Above the wrist joint's drive board we need a carrier for a small magnetic reader and for the bush that grips the wires on the joint's axis. Datum: joint axis, angles from the side port.

It rests on three posts at radius 30.5, at 60°, 180° and 300°; M3 studs of further posts clamp it from above. The reader hangs below it at 175°, 13 mm out, on two M2 screws 8 mm apart across that direction.

The rubber bush has a 9.4 mm neck, a groove 1.5 mm wide and 12 mm rims. It is put round the wires only after their plugs have come up through your part, and must then stay on the axis while the wires twist.

Plugs on the board below are reached from above between the posts, as are two encoder screws at 245°, 23.5 mm out and 10.4 mm either side. The cap leaves radius 34. Forces are a few newtons; 9,000 a year.

With such small forces the plate can be mostly gaps. It is laser-cut from 1.5 mm aluminium 5052, the width of the bush's groove, and needs no bends.

Three arms run to the posts, tapering from 11 to 6.4 mm, with 3.2 mm holes for the studs. They end at radius 33.7. Between them the edge is drawn in, so the board's plugs can be reached. Toward 245° it is cut straight 16 mm from the axis, which leaves the encoder's screws open to a key.

The bush needs a keyhole. Its wide end, 13 mm across and 9 mm off the axis, passes the plugs and then the 12 mm rim. A throat 8 mm wide leads to a 9 mm hole on the axis. The 9.4 mm neck has to be squeezed through that throat, so it snaps in and does not wander back. The keyhole points to 100°, between two arms and away from the reader's two 2.4 mm holes.

CAD program (FreeCAD, mm):

```python
"""Small cover plate."""

import math
import FreeCAD as App
import Part
from FreeCAD import Vector

COVER_T = 1.5
READER_DEEP = 6
READER_HOLES = 8
BUSH_RIM = 1.5
CLEAR = {2: 2.4, 3: 3.4, 4: 4.5, 5: 5.5, 6: 6.6}


class Small:
    """The three wrist joints."""
    bush_d, throat, keyhole_angle = 9, 8, 100
    posts, post_r = (60, 180, 300), 30.5
    head_angle, reader_angle, magnet_r = 245, 175, 9.5


def polar(r, degrees, across=0):
    """The point at radius r and that angle, moved sideways by across."""
    c, s = math.cos(math.radians(degrees)), math.sin(math.radians(degrees))
    return r * c - across * s, r * s + across * c


def rounded(corners):
    """A face through corners (x, y, radius)."""
    points = [Vector(x, y, 0) for x, y, _ in corners]
    arcs = []
    for i, (x, y, radius) in enumerate(corners):
        corner = points[i]
        back = (points[i - 1] - corner).normalize()
        ahead = (points[(i + 1) % len(points)] - corner).normalize()
        half = back.getAngle(ahead) / 2
        reach = radius / math.tan(half)
        middle = corner + (back + ahead).normalize() * (radius / math.sin(half) - radius)
        arcs.append((corner + back * reach, middle, corner + ahead * reach))
    edges = []
    for arc, following in zip(arcs, arcs[1:] + arcs[:1]):
        edges += [Part.Arc(*arc).toShape(), Part.makeLine(arc[2], following[0])]
    return Part.Face(Part.Wire(edges))


def posts(j):
    return [polar(j.post_r, a) for a in j.posts]


def reader_x(j):
    return j.magnet_r + 0.5 + READER_DEEP / 2


def reader_screws(j):
    return [polar(reader_x(j), j.reader_angle, side * READER_HOLES / 2) for side in (-1, 1)]


def cover_outline(j):
    """Corners (x, y, radius): the small plate has three arms."""
    arms = [[(*polar(18, a, -5.5), 2), (*polar(j.post_r + 3.2, a, -3.2), 2.5), (*polar(j.post_r + 3.2, a, 3.2), 2.5), (*polar(18, a, 5.5), 2)] for a in j.posts]
    webs = [[(*polar(19, a + on), 15) for on in (43, 77)] for a in j.posts]
    return [*arms[0], *webs[0], *arms[1], (*polar(16, j.head_angle, -9), 2), (*polar(16, j.head_angle, 7), 2), *arms[2], *webs[2]]


def keyhole(j):
    """The bush enters at the wide end and snaps through the throat to the middle."""
    seat_r, entry_r, side = j.bush_d / 2, j.bush_d / 2 + BUSH_RIM + 0.5, j.throat / 2
    x1 = math.sqrt(seat_r**2 - side**2)
    x2 = j.bush_d - math.sqrt(entry_r**2 - side**2)
    a, b, c, d = Vector(x1, side, 0), Vector(x1, -side, 0), Vector(x2, -side, 0), Vector(x2, side, 0)
    outline = Part.Wire([
        Part.Arc(a, Vector(-seat_r, 0, 0), b).toShape(),
        Part.makeLine(b, c),
        Part.Arc(c, Vector(j.bush_d + entry_r, 0, 0), d).toShape(),
        Part.makeLine(d, a),
    ])
    hole = Part.Face(outline).extrude(Vector(0, 0, COVER_T))
    hole = hole.makeFillet(1.5, [e for e in hole.Edges if e.BoundBox.ZLength > COVER_T / 2])
    return hole.rotated(Vector(0, 0, 0), Vector(0, 0, 1), j.keyhole_angle)


j = Small

plate = rounded(cover_outline(j)).extrude(Vector(0, 0, COVER_T))
plate = plate.cut(keyhole(j))
for x, y in posts(j):
    plate = plate.cut(Part.makeCylinder(1.6, COVER_T + 2, Vector(x, y, -1)))
for x, y in reader_screws(j):
    plate = plate.cut(Part.makeCylinder(CLEAR[2] / 2, COVER_T + 2, Vector(x, y, -1)))

result = plate
Part.show(result)
```
